This piece is both the foot of a linear actuator and the home of its guides; 500 a year. Heights are from the actuator's axis, lengths from the barrel's rear end.

- Barrel: 45 mm square, 137 long. Its underside has M5 threads 33 apart across, at 66 and 116, and 3 mm dowel holes on the centreline at the same stations.
- Front cap: also 45 square, from 137 to 145. It must not carry load.
- Guide rods: two, 10 mm, at 42 each side, level with the axis. Each runs in two ball bushes, 19 x 29, with a loose spacer tube 30.9 long between them and a 19 x 4 seal outside each end.
- Rod tails come forward to 51; the tool plate comes back to 157.
- Machine base: 33 below the axis, four M6 screws from below, 56 across x 86 along.

A front bush carries 44 N across the rod. A jam sends 2,300 N along the axis into the base. Dry indoor air.

Two parallel bores must stay true to a flat foot, and the section is constant along its length. That suits a 6063-T6 extrusion, sawn to 101 mm. The foot is milled first, and both 19 mm bores are drilled and reamed from it in one set-up, then the block is anodised.

The length runs from 48 to 149. The rear bushes start 6 mm in, at 54, so the rod tails at 51 never uncover them, and the bush centres stand 60 mm apart. Circlip grooves 20 mm in diameter keep the bushes from moving outward, and the spacers keep them apart; the seals press in outside them. The wings leave 2.5 mm outside each bore.

The channel is 46 mm wide, so the dowels locate the barrel, not the walls. Its floor is 10.5 mm thick and takes sunk M5 heads with 5 mm of metal under them. The last 16 mm of floor is 0.5 mm lower, which keeps the front cap free. The M6 threads are 13 mm deep.

CAD program (CadQuery, mm):

```python
"""Guide block. z = 0 is its rear end, 48 ahead of the barrel's rear end; z points toward the tool, and y up from the actuator's axis."""

import math
import cadquery as cq

AXIS_HEIGHT = 33  # rod axis above the mounting face
LEAD_IN = 0.5  # chamfer on the bores and the channel's top edges
DRILL_ANGLE = 140
PITCH = {3: 0.5, 4: 0.7, 5: 0.8, 6: 1}  # ISO coarse threads
CLEARANCE = {3: 3.4, 4: 4.5, 5: 5.5, 6: 6.6}
DOWEL_D = 3
DOWEL_DRILL = 2.8
DOWEL_HOLE = 4.5
BARREL_W = 45
BLOCK_W = 108
BLOCK_L = 101
FOOT_W, CHANNEL_W, BLOCK_R = 92, 46, 1
WING_TOP, WING_BOTTOM, STEP_TOP, STEP_X, WING_X = 13, -18, 9, 33.5, 36
MOUNT_SCREW, MOUNT_X, MOUNT_Z = 6, 56, 86
MOUNT_TAP = 13  # from below
BLOCK_SCREW = 5
BLOCK_SCREWS_X = 33
BLOCK_SCREWS_Z = (18, 68)
BLOCK_SINK_D = 10
BLOCK_SINK = 5.5
CAP_RELIEF, CAP_RELIEF_L = 0.5, 16  # the channel's floor is lowered under the front cap, so only the barrel seats on it
GUIDE_PITCH = 84
BUSH_D = 19
BUSH_SINK = 6
CLIP_GROOVE_D = 20
CLIP_GROOVE_W = 1.1


def grid(width, height):
    """The four corners of a centred hole pattern."""
    return [(sx * width / 2, sy * height / 2) for sx, sy in ((-1, -1), (1, -1), (1, 1), (-1, 1))]


GUIDES = [(-GUIDE_PITCH / 2, 0), (GUIDE_PITCH / 2, 0)]
MOUNT_HOLES = [(x, BLOCK_L / 2 + z) for x, z in grid(MOUNT_X, MOUNT_Z)]  # x, z
BLOCK_SCREWS = [(side * BLOCK_SCREWS_X / 2, z) for z in BLOCK_SCREWS_Z for side in (-1, 1)]  # x, z on the block
BLOCK_DOWELS = [(0, z) for z in BLOCK_SCREWS_Z]


def drill_point(d):
    return d / 2 / math.tan(math.radians(DRILL_ANGLE / 2))


def blind_hole(d, depth, drill, drilled):
    """A tapped or reamed hole down from y = 0, with the rest of its drilled hole and the drill's point."""
    outline = [(0, 0), (d / 2, 0), (d / 2, -depth), (drill / 2, -depth), (drill / 2, -drilled), (0, -drilled - drill_point(drill))]
    return cq.Workplane("XY").polyline(outline).close().revolve(360, (0, 0), (0, 1))


def extruded_block():
    """The extruded U: a foot, a channel for the barrel, and a stepped wing on each side."""
    right = [(FOOT_W / 2, -AXIS_HEIGHT), (FOOT_W / 2, WING_BOTTOM), (BLOCK_W / 2, WING_BOTTOM), (BLOCK_W / 2, WING_TOP),
             (WING_X, WING_TOP), (STEP_X, STEP_TOP), (CHANNEL_W / 2, STEP_TOP), (CHANNEL_W / 2, -BARREL_W / 2)]
    return (
        cq.Workplane("XY")
        .polyline(right + [(-x, y) for x, y in reversed(right)])
        .close()
        .extrude(BLOCK_L)
        .edges("|Z")
        .filter(lambda e: abs(e.Center().x) > CHANNEL_W / 2 + 1 and e.Center().y > -AXIS_HEIGHT + 1)
        .fillet(BLOCK_R)
        .edges("|Z")
        .filter(lambda e: abs(abs(e.Center().x) - CHANNEL_W / 2) < 0.01 and e.Center().y > 0)
        .chamfer(LEAD_IN)
    )


# guide bores and their clip grooves
block = (
    extruded_block()
    .cut(cq.Workplane("XY").pushPoints(GUIDES).circle(BUSH_D / 2).extrude(BLOCK_L))
    .edges("%CIRCLE")
    .filter(lambda e: abs(2 * e.radius() - BUSH_D) < 1e-3)
    .chamfer(LEAD_IN)
)
for z in (BUSH_SINK - CLIP_GROOVE_W, BLOCK_L - BUSH_SINK):
    block = block.cut(
        cq.Workplane("XY", origin=(0, 0, z)).pushPoints(GUIDES).circle(CLIP_GROOVE_D / 2).extrude(CLIP_GROOVE_W)
    )

# screw holes from the mounting face
bottom = cq.Workplane("XZ", origin=(0, -AXIS_HEIGHT, 0))
block = (
    block.copyWorkplane(bottom)
    .pushPoints(MOUNT_HOLES)
    .hole(MOUNT_SCREW - PITCH[MOUNT_SCREW])
    .copyWorkplane(bottom)
    .pushPoints(MOUNT_HOLES)
    .hole(MOUNT_SCREW, MOUNT_TAP)
    .copyWorkplane(bottom)
    .pushPoints(BLOCK_SCREWS)
    .cboreHole(CLEARANCE[BLOCK_SCREW], BLOCK_SINK_D, BLOCK_SINK)
)

# dowel holes in the channel's floor
dowel_hole = blind_hole(DOWEL_D, DOWEL_HOLE, DOWEL_DRILL, DOWEL_HOLE + LEAD_IN)
for x, z in BLOCK_DOWELS:
    block = block.cut(dowel_hole.translate((x, -BARREL_W / 2, z)))

# relief under the front cap
relief = (
    cq.Workplane("XZ", origin=(0, -BARREL_W / 2, BLOCK_L))
    .rect(CHANNEL_W, 2 * CAP_RELIEF_L)
    .extrude(CAP_RELIEF)
    .edges("|Y")
    .fillet(CAP_RELIEF_L / 2)
)
block = block.cut(relief)

result = block
```
